Pulling out a breaker's padlock slide must also stop anyone from inserting the racking crank, a 10 mm hexagon that enters a 20 mm hole in the cover. Positions are from the hole's axis and from the shoulders of two posts inside the cover. The crank fits a 10 mm socket in the racking screw, on the same axis, whose mouth is 12.5 mm behind the shoulders. The posts are 29 and 19 mm to the left and 7 mm up, with spigots 5.2 mm in diameter and 1.8 mm long. A 7 mm washer, screwed to each spigot's end, keeps the part on.

The slide carries an upright 3 mm pin, 61 mm left of the axis and spanning its height by about 5 mm each way. The pin comes forward from 21 to 11 mm behind the shoulders. The slide's pocket, 45 to 69 mm left, reaches 7.3 mm behind them; its guide, from 1 mm below the axis to 5 mm above, reaches 9.5 mm. A third post, 122 mm left and 2.5 mm down, anchors a 35 mm spring of 2 to 4 N that brings the part back. 4,000 a year.

The slide moves forward, but the hole must be closed sideways. A slanted slot makes the turn: as the pin comes 10 mm forward, it pushes the shutter 8.5 mm to the right.

The part is 1.5 mm sheet steel, laser-cut and bent once. A flat arm carries the slot and passes 0.2 mm behind the slide's pocket. At its right end an upright face, bent up from the arm, slides against the posts' shoulders. One long slot, 5.5 mm wide, runs on both spigots. It keeps the face level, and its ends stop the travel.

At rest the edge stands 11 mm left of the axis, 1 mm clear of the hole. Pulled across, it stops 2.5 mm short of the axis. It does not cover the whole hole, but overlaps the hexagon by 2.5 mm. A crank held to the right still passes through the 12.5 mm left open, but then stands 2.5 mm off the screw's socket. Leaned back to the left, it meets the arm's right end, which reaches to 5 mm in front of the socket, so it slants by 27 degrees and measures 11.2 mm across, too wide to go in. A 1.6 mm hole at the left end takes the spring's hook.

CAD program (FreeCAD, mm):

```python
"""Socket shutter. The padlock slide's pin runs in its slanted slot, and draws it across the hole for the crank.

Drawn at rest; x runs to the right, y to the rear and z up from the middle of the arm's thickness.
The hole's axis is at x = 78, z = 2.5, and the posts' shoulders are at y = -10.5.
The heights in SCREW, PADLOCK_WELL and GATE_POSTS count from GATE_Z below that zero."""

import FreeCAD as App
import Part
from FreeCAD import Vector

HOOK_D = 1.6
LUG_R = 3.5
SCREW = (78, 60)
PADLOCK_WELL = (11, 31, 52, 71)
PADLOCK_BACK = -6
PADLOCK_TRAVEL = 10
PADLOCK_PIN = (17, PADLOCK_BACK + PADLOCK_TRAVEL + 6.5)
GATE_T, GATE_Y, GATE_Z, GATE_TRAVEL, GATE_BAR_Y, GATE_HOOK = 1.5, -10.5, 57.5, 8.5, (-3, 4), (-3.2, -9.6)  # the crank socket's shutter
SPIGOT_D = 5.2
GATE_POSTS = [(49, 67), (59, 67)]


def prism(points, along):
    return Part.Face(Part.makePolygon(points + points[:1])).extrude(along)


def slot(a, b, r, along):
    """A round-ended slot from a to b, extruded by the vector along."""
    way = (b - a).normalize() * r
    side = way.cross(along).normalize() * r
    edges = [
        Part.LineSegment(a + side, b + side).toShape(),
        Part.Arc(b + side, b + way, b - side).toShape(),
        Part.LineSegment(b - side, a - side).toShape(),
        Part.Arc(a - side, a - way, a + side).toShape(),
    ]
    return Part.Face(Part.Wire(edges)).extrude(along)


def fillet_along_x(shape, y, z, r):
    """Round the edge that runs along x through (y, z)."""
    edges = [e for e in shape.Edges
             if all(abs(v.Y - y) < 1e-4 and abs(v.Z - z) < 1e-4 for v in e.Vertexes)]
    return shape.makeFillet(r, edges)


t, (x, y), left, right = GATE_T, PADLOCK_PIN, PADLOCK_WELL[1] + 3, SCREW[0] - 11
pulled, (first, second), (front, back) = (x - GATE_TRAVEL, y - PADLOCK_TRAVEL), GATE_POSTS, GATE_BAR_Y
end, lug, tip = GATE_HOOK[0] - LUG_R, GATE_HOOK[0] + LUG_R, GATE_HOOK[1] - LUG_R

# The flat plate, with all its corners rounded but the one at the right end
plan = [(end, tip), (lug, tip), (lug, front), (right, front), (left + 6, back), (x + 4, back), (x + 4, y + 4), (x - 2.5, y + 4),
        (pulled[0] - 4, back), (end, back)]
plate = prism([Vector(px, py, -t / 2) for px, py in plan], Vector(0, 0, t))
corners = [e for e in plate.Edges
           if abs(e.Vertexes[0].Z - e.Vertexes[1].Z) > t / 2 and e.CenterOfMass.x < right - 0.01]
plate = plate.makeFillet(1.5, corners)

pin_slot = slot(Vector(x, y, -t / 2), Vector(pulled[0], pulled[1], -t / 2), 1.6, Vector(0, 0, t))
hook_hole = Part.makeCylinder(HOOK_D / 2, t, Vector(GATE_HOOK[0], GATE_HOOK[1], -t / 2))
plate = plate.cut(pin_slot).cut(hook_hole)

# The bent strip, with inner radius t
section = [(front, -t / 2), (GATE_Y, -t / 2), (GATE_Y, 15.5), (GATE_Y + t, 15.5), (GATE_Y + t, t / 2), (front, t / 2)]
strip = prism([Vector(left, py, pz) for py, pz in section], Vector(right - left, 0, 0))
strip = fillet_along_x(strip, GATE_Y, -t / 2, 2 * t)
strip = fillet_along_x(strip, GATE_Y + t, t / 2, t)

guide = slot(Vector(first[0] - GATE_TRAVEL, GATE_Y, first[1] - GATE_Z), Vector(second[0], GATE_Y, second[1] - GATE_Z),
             SPIGOT_D / 2 + 0.15, Vector(0, t, 0))

result = plate.fuse(strip).cut(guide).removeSplitter()
Part.show(result)
```
